The elbow of a 165 kg robot arm needs a housing that joins the elbow drive to the forearm and holds the wrist's gears in grease, 1,500 a year, to IP54. From the elbow axis (x along the forearm, y left, z up) it takes the reducer at y = −130 (282 mm pilot, sixteen M10 on 304), its motor at y = −55 (114.3 mm pilot, four M12 on 200) and, about the forearm axis at z = 250, the forearm at x = 312 (150 mm pilot, twelve M12 on 204). A gear cover with three motors closes it at x = 185; inside, a 75 × 16 mm shaft bearing lies at x = 254 to 270, and two 20 mm idler pins stand at (y, z) = (70.1, 39.1) and (59.3, −68.7) from the forearm axis. Outside, it carries a cable bracket at y = −130 (M8 at (x, z) = (284, 208) and (292, 158)), a fender at x = 309 (two M8, 80 mm apart about y = −20, z = 92) and, at x = 236, M16 ports for the gripper's air and signals (y = 244, z = 204 and 236). The drive peaks at 7.7 kN m, and the housing must meet stop buffers on the lower arm at a 200 mm radius.

The reducer's axis stands square to those of the forearm and the gears, and the gear centres must hold to hundredths. One ductile iron casting does that, milled from four sides and tapped for a grease plug from each of the other two, with the pin holes and shaft bearing bored from the cover's side.

The forearm's axis lies 250 mm above the reducer, so side loads twist the part between them. A closed box with 12 mm walls ties the reducer's flange to the front apron and the gear case, and curves round the elbow motor. The gear case is an open pan with a 14 mm rim, which carries the cover's screws and dowels. A seal seat ahead of the shaft bearing keeps grease out of the forearm.

The motor's pilot is bored through from the reducer's side in one set-up, since the motor plugs into the reducer. A raised sector, from 178 to 222 mm radius, meets the buffers: 7.7 kN m at 200 mm is 39 kN.

The model, in CadQuery:

```python
"""Elbow casing."""

import math
import cadquery as cq

FOREARM_Z = 250
STOCK = 3
EDGE = 0.5  # lead-in of turned edges
PITCH = {3: 0.5, 4: 0.7, 5: 0.8, 6: 1, 8: 1.25, 10: 1.5, 12: 1.75, 16: 2, 20: 2.5}
TOOLING = 8  # holes by which castings are screwed to the machine's table
PLUG, PLUG_PITCH, PLUG_THREAD = 12, 1.5, 9
REAM_STOCK, REAM_SHORT = 0.3, 0.5  # what the drill leaves on a reamed diameter, and how much deeper it goes
DOWEL = (8, 16)
ZERO_HOLE = (6, 8)
X, Y, Z = cq.Vector(1, 0, 0), cq.Vector(0, 1, 0), cq.Vector(0, 0, 1)


def drilled(at, way, d, deep, tap=0, thread=0, ream=False):
    """The profile and plane of a hole, from its mouth, against way."""
    r = d / 2
    wall = [(tap / 2, 0), (tap / 2, -thread), (r, -thread), (r, -deep)] if tap else [(r, 0), (r, -deep)]
    if ream:
        wall += [(r - REAM_STOCK / 2, -deep), (r - REAM_STOCK / 2, -deep - REAM_SHORT)]
    return [(0, 0), *wall, (0, wall[-1][1] - 0.6 * wall[-1][0])], cq.Plane(at, None, way)


def turned(at, way, d, deep, lead=0):
    """The profile and plane of a round seat, cut from its floor, along way."""
    r = d / 2
    mouth = [(r, deep - lead), (r + lead, deep)] if lead else [(r, deep + 0.5)]
    return [(0, 0), (r, 0), *mouth, (0, mouth[-1][1])], cq.Plane(at, None, way)


def side(y):
    """Seen from the near side: across is x, up is z."""
    return cq.Plane((0, y, 0), X, -Y)


def cross(x, z=0):
    """Seen from the front: across is y, up is z."""
    return cq.Plane((x, 0, z), Y, X)


def moved(plane, u, v=0, w=0):
    return cq.Plane(plane.toWorldCoords((u, v, w)), plane.xDir, plane.zDir)


def raised(plane, w):
    """A plane moved along its normal."""
    return moved(plane, 0, 0, w)


def behind(plane):
    """The same plane seen from its other side; across stays, so up turns over."""
    return cq.Plane(plane.origin, plane.xDir, -plane.zDir)


def rearward(plane, spots):
    """A plane seen from its other side, with its spots."""
    return behind(plane), [(u, -v) for u, v in spots]


def polar(r, angle):
    return r * math.cos(math.radians(angle)), r * math.sin(math.radians(angle))


def heading(to):
    return math.degrees(math.atan2(to[1], to[0]))


def ring(count, r, start=0):
    return [polar(r, start + 360 * k / count) for k in range(count)]


def through(plane, spots, d, deep):
    return [drilled(plane.toWorldCoords(s), plane.zDir, d, deep) for s in spots]


def tapped(plane, spots, m, thread, pitch=0, deep=0):
    pitch = pitch or PITCH[m]
    return [drilled(plane.toWorldCoords(s), plane.zDir, round(m - pitch, 1), deep or thread + 3 * pitch, m, thread) for s in spots]


def reamed(plane, spots, d, deep):
    return [drilled(plane.toWorldCoords(s), plane.zDir, d, deep, ream=True) for s in spots]


def faced(plane, d, deep=STOCK):
    return [turned(plane.origin, plane.zDir, d, deep)]


def bored(plane, d, deep, lead=EDGE):
    """A fitting seat with a lead-in, from its mouth on the plane: H7."""
    return [turned(plane.origin - plane.zDir * deep, plane.zDir, d, deep, lead)]


def plugged(plane, deep):
    """A grease way with the thread for its plug."""
    return tapped(plane, [(0, 0)], PLUG, PLUG_THREAD + 3, PLUG_PITCH, deep)


def dowelled(plane, spots):
    """The hole for half of the dowel that clocks a joint."""
    return reamed(plane, spots, DOWEL[0], DOWEL[1] / 2 + 1)


def zero_hole(centre, way, r):
    """Each link has one beside its joint; at the joint's zero a two-pin gauge enters both."""
    return [drilled(cq.Vector(*centre) + way * r, way, *ZERO_HOLE, ream=True)]


def idler_at(gear, idler, pinion, pinion_at, way):
    """Where an idler meshes with a gear at the origin and with a pinion; way 1 is left of the line between them."""
    inner, outer, span = MODULE * (gear + idler) / 2, MODULE * (pinion + idler) / 2, math.hypot(*pinion_at)
    return polar(inner, heading(pinion_at) + way * math.degrees(math.acos((inner**2 + span**2 - outer**2) / (2 * inner * span))))


B_3004_BORE = 20
B_6009_OUTSIDE, B_6009_WIDTH = 75, 16
CLIP_D, CLIP_GROOVE, CLIP_WIDTH = 75, 78, 2.65  # a retaining ring: its seat, its groove's diameter and width
RIM_BUFFER_SCREWS = [(-40, 0), (40, 0)]  # the fender under the forearm's root
MOTOR_PILOT, MOTOR_CIRCLE = 114.3, 200
MOTOR_CORE = MOTOR_PILOT - 2 * STOCK
J3_PILOT, J3_SCREWS = 282, ring(16, 152, 11.25)


def motor_bore(seat, wall):
    """The pilot of a motor that plugs into its reducer is bored through the wall from the reducer's side, in one set-up with the reducer's seat."""
    return bored(behind(raised(seat, -wall)), MOTOR_PILOT, wall + STOCK + 1, lead=0) + bored(seat, MOTOR_PILOT, 1)


PORT = 16
J3_SEAT = -130
SECTOR = (24, 58)
SECTOR_R = (178, 222)
SECTOR_Y = -191
CASING_R, CASING_SIDE, CASING_WALL, J3_MOTOR_Y = 168, -126, 14, -55
GEAR_BACK, GEAR_FRONT, CASING_FRONT, GEAR_CASE_R = 185, 248, 312, 108
GEAR_CASE, GEAR_RIM = [(-GEAR_CASE_R, GEAR_CASE_R, 107), (222, GEAR_CASE_R, 45), (222, -184, 45), (31, -184, 45), (-GEAR_CASE_R, -45, 100)], 14
CASING_OUTLINE = [(-98, 130), (94, 234, 60), (190, 264), (CASING_FRONT - 2, 264), (CASING_FRONT - 2, 72, 10), (156, -116, 12), (60, -150)]
APRON = [(CASING_FRONT - 3, 140), (CASING_FRONT - 3, 72, 8), (156, -114, 5), (144, -104, 5), (CASING_FRONT - 19, 78, 8), (CASING_FRONT - 19, 140)]
CASING_POCKET = [(290, 84, 8), (196, 82, 8), (214, -18, 6)]
BRACE_SIDE = [(0, 0), (150, -109), (300, 72), (300, 196), (36, 196), (-30, 158)]
BRACE_END, BRACE_R, BRACE_WALL = [(CASING_SIDE + 2, -130), (70, -130), (70, 60, 14), (31, 60, 30), (CASING_SIDE + 2, 215)], 130, 12
BRACE_WINDOW, CASING_MARKS = (183, 8, 64), [(30, 192), (78, 206), (184, 24), (182, -26), (162, -76)]
J3_CASE, J3_MOTOR = side(J3_SEAT), behind(side(J3_MOTOR_Y))
MODULE, SHAFT_GEAR_WIDTH = 1.5, 16
SHAFT_GEAR, WRIST_PINION, J4_IDLER, J5_IDLER = 48, 27, 73, 59  # teeth
J4_MOTOR_AT, J5_MOTOR_AT = polar(160, -35.5), polar(140, 16)  # on the far side
J4_IDLER_AT, J5_IDLER_AT = idler_at(SHAFT_GEAR, J4_IDLER, WRIST_PINION, J4_MOTOR_AT, -1), idler_at(SHAFT_GEAR, J5_IDLER, WRIST_PINION, J5_MOTOR_AT, 1)
J4_GEAR_X = 226
J5_GEAR_X = 220
IDLER_SEATS = [behind(moved(cross(x + 4, FOREARM_Z), *at)) for x, at in ((J4_GEAR_X + SHAFT_GEAR_WIDTH, J4_IDLER_AT), (J5_GEAR_X, J5_IDLER_AT))]
FRONT_SEAL = (48, 72, 8)
FRONT_SEAL_X = 285
GEAR_COVER_SCREWS = [(10, 101), (-72, 72), (-101, -5), (-40, -103), (55, -177), (165, -177), (215, -125), (215, -22), (215, 55)]
GEAR_COVER_DOWELS = [(-38, 94), (105, -177)]
GEAR_FACE = cross(GEAR_BACK, FOREARM_Z)
FOREARM_FACE = cross(CASING_FRONT, FOREARM_Z)
FOREARM_SCREWS, FOREARM_DOWEL, FOREARM_PILOT = ring(12, 102, 15), [polar(102, 30)], 150
USER_LUG, USER_LUG_T, USER_PORTS = moved(cross(236, FOREARM_Z), 244, -30), 6, [(0, -16), (0, 16)]  # the gripper's air and signals
ELBOW_PAD = cq.Plane((CASING_FRONT - 3, -20, 92), Y, X)
ELBOW_BRACKET_SCREWS = [(284, 208), (292, 158)]
CASING_PLUGS = [moved(raised(J3_MOTOR, -17), -126, 0), cq.Plane((215, 120, FOREARM_Z + GEAR_CASE_R), X, Z), cq.Plane((215, 160, FOREARM_Z - 184), X, -Z)]
CASING_SEATS = [*faced(J3_CASE, 2 * CASING_R + 2), *bored(J3_CASE, J3_PILOT, 28),
                *faced(J3_MOTOR, 232), *motor_bore(J3_MOTOR, 35),
                *faced(FOREARM_FACE, 246), *bored(FOREARM_FACE, FOREARM_PILOT, 8),
                *bored(behind(cross(GEAR_FRONT, FOREARM_Z)), B_6009_OUTSIDE, B_6009_WIDTH + 6), *bored(cross(FRONT_SEAL_X, FOREARM_Z), *FRONT_SEAL[1:]),
                *[s for p in IDLER_SEATS for s in faced(p, 44)]]
CASING_HOLES = (tapped(J3_CASE, J3_SCREWS, 10, 20) + tapped(J3_MOTOR, ring(4, MOTOR_CIRCLE / 2, 45), 12, 20)
                + tapped(FOREARM_FACE, FOREARM_SCREWS, 12, 25) + tapped(*rearward(GEAR_FACE, GEAR_COVER_SCREWS), 6, 15)
                + reamed(*rearward(GEAR_FACE, GEAR_COVER_DOWELS), 6, 12) + tapped(ELBOW_PAD, RIM_BUFFER_SCREWS, 8, 14) + [h for p in IDLER_SEATS for h in reamed(p, [(0, 0)], B_3004_BORE, 22)]
                + tapped(J3_CASE, ELBOW_BRACKET_SCREWS, 8, 14) + plugged(CASING_PLUGS[0], 19) + [h for p in CASING_PLUGS[1:] for h in plugged(p, 16)]
                + dowelled(FOREARM_FACE, FOREARM_DOWEL))
CASING_ODD_HOLES = through(USER_LUG, USER_PORTS, PORT + 0.5, USER_LUG_T) + zero_hole((0, J3_SEAT + 18, 0), -X, CASING_R)
CASING_HOLDS = through(cross(305, FOREARM_Z), [(0, 136)], TOOLING, 65) + through(USER_LUG, [(0, 0)], 6, USER_LUG_T) + through(side(CASING_SIDE), CASING_MARKS, 6, CASING_WALL)


def corner_runs(points):
    """Start, middle, end and radius of the arc at each corner of a closed outline."""
    runs = []
    for a, b, c in zip([points[-1], *points], points, [*points[1:], points[0]]):
        at, r = cq.Vector(*b[:2]), b[2] if len(b) > 2 else 0
        if not r:
            runs.append((b[:2], b[:2], b[:2], 0))
            continue
        u, v = (cq.Vector(*a[:2]) - at).normalized(), (cq.Vector(*c[:2]) - at).normalized()
        half = u.getAngle(v) / 2
        arc = at + u * (r / math.tan(half)), at + (u + v).normalized() * (r * (1 / math.sin(half) - 1)), at + v * (r / math.tan(half))
        runs.append((*[(p.x, p.y) for p in arc], r))
    return runs


def rounded(plane, points, inset=0):
    """A closed outline; a third number rounds that corner."""
    w = cq.Workplane(plane)
    for k, (start, middle, end, r) in enumerate(corner_runs(points)):
        w = w.lineTo(*start) if k else w.moveTo(*start)
        if r:
            w = w.threePointArc(middle, end)
    w = w.close()
    return w.offset2D(-inset) if inset else w


def blend(body, piece, radius):
    """Adds a piece, with a fillet along the seam."""
    old = cq.Compound.makeCompound(body.edges().vals() + piece.edges().vals())

    def on_seam(edge):
        return cq.Vertex.makeVertex(*edge.positionAt(0.5).toTuple()).distance(old) > 1e-3

    return body.union(piece).edges().filter(on_seam).fillet(radius)


def spun(points, plane):
    """A solid of revolution from (radius, height) about the plane's normal."""
    return rounded(cq.Plane(plane.origin, plane.xDir, -plane.yDir), points).revolve(360, (0, 0, 0), (0, 1, 0))


def brace(inset):
    return (
        rounded(side(CASING_FRONT), BRACE_SIDE, inset).extrude(2 * CASING_FRONT)
        .intersect(rounded(cross(-CASING_FRONT), BRACE_END, inset).extrude(2 * CASING_FRONT))
        .cut(cq.Workplane(side(100)).circle(BRACE_R + inset).extrude(250))
    )


def casing_casting():
    axis = cross(0, FOREARM_Z)
    body = spun([(0, -J3_SEAT + STOCK), (CASING_R, -J3_SEAT + STOCK), (CASING_R, 92, 10), (146, 72, 10), (116, 72), (114, -J3_MOTOR_Y - STOCK), (0, -J3_MOTOR_Y - STOCK)], side(0))
    body = blend(body, rounded(side(CASING_SIDE + CASING_WALL), CASING_OUTLINE).extrude(CASING_WALL).faces("<Y").edges().fillet(4), 8)
    apron_end = cq.Workplane(cross(100)).center(-40, 60).rect(320, 348).extrude(250).edges("|X").fillet(45)
    body = body.union(rounded(side(122), APRON).extrude(122 - CASING_SIDE - 2).intersect(apron_end))
    body = blend(body, rounded(side(-78), [(300, 100), (182, 100), (205, -48), (300, 70)]).extrude(40), 6)
    u, v, d = BRACE_WINDOW
    body = body.union(brace(0).cut(brace(BRACE_WALL)).cut(cq.Workplane(side(80)).moveTo(u, v).circle(d / 2).extrude(30)))
    body = body.union(rounded(cross(GEAR_BACK + 6), [(-114, 200), (28, 54), (70, 54), (70, 75), (36, 75), (-100, 220), (-114, 220)]).extrude(62))
    body = body.cut(rounded(side(CASING_SIDE - 1), CASING_POCKET).extrude(-35))
    c, s = polar(1, SECTOR[1])
    sector = rounded(cq.Plane((0, 0, 0), (c, 0, s), (-s, 0, c)),
                     [(SECTOR_R[0], CASING_SIDE + 4), (SECTOR_R[0], SECTOR_Y, 3), (SECTOR_R[1], SECTOR_Y, 3), (SECTOR_R[1], CASING_SIDE + 4)])
    body = body.union(sector.revolve(SECTOR[1] - SECTOR[0], (0, 0, 0), (0, 1, 0)))
    # gear case, forearm flange and the two lugs on top
    body = body.union(rounded(raised(GEAR_FACE, -STOCK), GEAR_CASE).extrude(GEAR_FRONT + 12 - GEAR_BACK + STOCK).faces(">X").edges().fillet(8))
    body = body.union(spun([(0, GEAR_FRONT + 2), (GEAR_CASE_R - 1, GEAR_FRONT + 2), (GEAR_CASE_R + 4, 286, 6), (120, 288, 3), (120, CASING_FRONT + STOCK), (0, CASING_FRONT + STOCK)], axis))
    body = body.union(rounded(cross(GEAR_BACK + 7), [(-123, 94), (-99, 94, 4), (-99, 270), (-80, 318), (-123, 262, 20)]).extrude(112))
    for x in (240, 283):
        body = body.union(rounded(cross(x), [(-52, 338), (-26, 396, 6), (22, 396, 6), (52, 338)]).extrude(22).faces("<X or >X").edges().fillet(3))
    body = body.union(cq.Workplane(side(CASING_SIDE + 4)).center(282, 186).rect(52, 90).extrude(8 + STOCK).edges("|Y").fillet(8))
    body = body.union(cq.Workplane(USER_LUG).center(-8, 0).rect(48, 66).extrude(-USER_LUG_T).edges("|X").fillet(8))
    # cored rooms
    body = body.cut(rounded(raised(GEAR_FACE, -STOCK), GEAR_CASE, GEAR_RIM).extrude(GEAR_FRONT - GEAR_BACK + STOCK))
    for seat in IDLER_SEATS:
        body = body.union(cq.Workplane(raised(seat, STOCK)).circle(20).extrude(seat.origin.x - STOCK - GEAR_FRONT - 2))
    body = body.cut(spun([(0, 230), (33, 230), (33, FRONT_SEAL_X), (46, FRONT_SEAL_X), (48, 278), (FOREARM_PILOT / 2 - STOCK, 278, 8), (FOREARM_PILOT / 2 - STOCK, 320), (0, 320)], axis))
    return body.cut(spun([(0, 140), (J3_PILOT / 2 - STOCK, 140), (J3_PILOT / 2 - STOCK, 90, 8), (MOTOR_CORE / 2, 90), (MOTOR_CORE / 2, 45), (0, 45)], side(0)))


casing = casing_casting().cut(rounded(GEAR_FACE, GEAR_CASE, -2).extrude(-2 * STOCK))
for profile, plane in CASING_SEATS:
    casing = casing.cut(spun(profile, plane))
casing = casing.cut(cq.Workplane(moved(J3_CASE, 282, 186)).rect(60, 96).extrude(STOCK + 0.5))
holes = [spun(profile, plane).val() for profile, plane in CASING_HOLES + CASING_ODD_HOLES + CASING_HOLDS]
casing = casing.cut(cq.Workplane("XY").newObject(holes))
groove = cq.Workplane(behind(cross(GEAR_FRONT + 6, FOREARM_Z))).circle(CLIP_GROOVE / 2).circle(CLIP_D - CLIP_GROOVE / 2).extrude(CLIP_WIDTH)
result = casing.cut(groove)
```
